Mounting panel for a driverless truck's controls, wired on the bench and then fitted as one unit from the front.

- Place: before a steel wall, between side walls 778 apart, in a height of 302.
- The wall has four M6 spacers, 15 long, at 680 × 240.
- Units, width × height: controller 190 × 110, network switch 56 × 110, safety controller 90 × 110, converter 110 × 100, fuses 66 × 100, busbar 36 × 106, three drives 160, 90 and 100 × 110, two contactors 60 × 96.
- Each unit has two 4 mm thick ears for M4 × 10 screws, one above its upper left corner, one below its lower right. The hole is 10 in from the side and 6 beyond the edge.
- A 140 × 100 circuit board stands on four M3 spacers with 6 mm studs, at 130 × 90.
- The units weigh 7 kg and the drives shed heat through their backs.
- 300 a year.

Two rows fit the height. The tallest unit with its ears is 134 mm, so I set the rows 140 apart on a panel 720 × 280. The widths add up to less than 600 mm a row, which leaves room for leads between units.

Aluminium 5052 spreads the drives' heat and weighs 3.2 kg, where steel would weigh 9.5. At 6 mm thick, the M4 and M3 threads are cut straight into the panel: an M4 × 10 screw through a 4 mm ear has just 6 mm left. No nuts are needed behind, where there is only 15 mm.

The laser cuts the outline and the four 6.6 mm holes for the wall's spacers. It only marks the other 26, because holes so much smaller than the sheet's thickness come out rough and tapered: the 22 for the units are drilled 3.3 mm and tapped M4, the board's four are drilled 2.5 mm and tapped M3. The program draws them at the threads' full 4 and 3 mm. The sheet stays flat.

The part in CadQuery (millimetres):

```python
"""Electrical plate, seen from the front: x from the truck's middle, y up from the floor. Its back lies on z = 0, and the units stand on the face at z = 6."""

import cadquery as cq

CLEAR = {3: 3.4, 4: 4.5, 5: 5.5, 6: 6.6, 8: 9, 10: 11, 12: 13.5, 16: 17.5}  # clearance holes by thread; tapped holes are drawn at the major diameter
PLATE_X = (-360, 360)
PLATE_Z = (875, 1155)
PLATE_T = 6
PLATE_SCREWS = ((-340, 340), (895, 1135))
UPPER_ROW = 1085
LOWER_ROW = 945
EAR = 12
BOARD_AT = (10, UPPER_ROW)
BOARD_SCREWS = ((-65, 65), (-45, 45))


def grid(xs, ys):
    return [(x, y) for x in xs for y in ys]


def holes(d, places):
    return cq.Workplane("XY").pushPoints(places).circle(d / 2).extrude(PLATE_T)


def ear_holes(x, z, w, h, _):
    return [(x - w / 2 + 10, z + h / 2 + EAR / 2), (x + w / 2 - 10, z - h / 2 - EAR / 2)]


PLATE_UNITS = {"Main controller": (-235, UPPER_ROW, 190, 110, 62), "Ethernet switch": (-100, UPPER_ROW, 56, 110, 62), "Safety controller": (140, UPPER_ROW, 90, 110, 62), "Converter": (262, UPPER_ROW, 110, 100, 45),
               "Fuse block": (-229, LOWER_ROW, 66, 100, 45), "Negative bar": (-95, LOWER_ROW, 36, 106, 30), "Traction drive": (20, LOWER_ROW, 160, 110, 55), "Steering drive": (165, LOWER_ROW, 90, 110, 45),
               "Pump drive": (275, LOWER_ROW, 100, 110, 55)}
CONTACTOR, CONTACTOR_X = (60, 96, 62), {"charge": -298, "main": -160}
UNIT_SCREWS = [p for unit in [*PLATE_UNITS.values(), *[(x, LOWER_ROW, *CONTACTOR) for x in CONTACTOR_X.values()]] for p in ear_holes(*unit)]
BOARD_HOLES = [(BOARD_AT[0] + x, BOARD_AT[1] + z) for x, z in grid(*BOARD_SCREWS)]

plate = (
    cq.Workplane("XY")
    .center(sum(PLATE_X) / 2, sum(PLATE_Z) / 2)
    .rect(PLATE_X[1] - PLATE_X[0], PLATE_Z[1] - PLATE_Z[0])
    .extrude(PLATE_T)
    .edges("|Z")
    .fillet(8)
    .cut(holes(CLEAR[6], grid(*PLATE_SCREWS)))
    .cut(holes(4, UNIT_SCREWS))
    .cut(holes(3, BOARD_HOLES))
)

result = plate
```
